- One of ten blades in the wheel of a 22 kW gas-cooling fan, turning at 2,940 rpm.
- Datum: the wheel's axis.
- It stands between a back disc and a front ring, whose facing sides are 110 apart. It is joined to both.
- Disc and ring are 560 outside. The ring's inlet has a diameter of 380, and the blade should stay clear of it.
- Blade centre at radius 230, set at 50° to the radius, with the outer end trailing.
- The gas is inert, cooled by water before it reaches the wheel, at up to 2 bar absolute. Between runs the wheel stands in a vacuum of 0.01 Pa.
- 200 blades a year, for 20 wheels.

With 200 a year, a flat blade is the cheapest: a laser-cut rectangle of 125 × 110 mm, with no bending tool and no left or right hand.

The 110 mm fills the space between disc and ring. The 125 mm length uses nearly all the room between inlet and rim: at 50° the corners lie at radii of 192 and 277 mm, against limits of 190 and 280. A blade of 135 mm would stick out beyond the rim.

Thickness follows from the blade's own weight. At 8 mm it weighs 0.86 kg and pulls outward with 0.86 × 308² × 0.23 = 18.8 kN. Of this, 14.4 kN acts square to the plate and bends it between its two welded edges. Taken as simply supported, that gives 14,400 × 110 / 8 / 1,333 = 149 MPa. A 4 mm blade would be half as heavy but see twice the stress, 297 MPa. That is too close to the 355 MPa at which S355 yields, for a wheel that starts and stops with every charge.

The model, in CadQuery:

```python
"""Fan blade. The origin is the blade's centre, 230 from the wheel's axis; x runs along the blade's length, y parallel to that axis."""

import cadquery as cq

FAN_WIDTH = 110
BLADE_LENGTH = 125
BLADE_THICK = 8

result = cq.Workplane("XY").box(BLADE_LENGTH, FAN_WIDTH, BLADE_THICK)
```
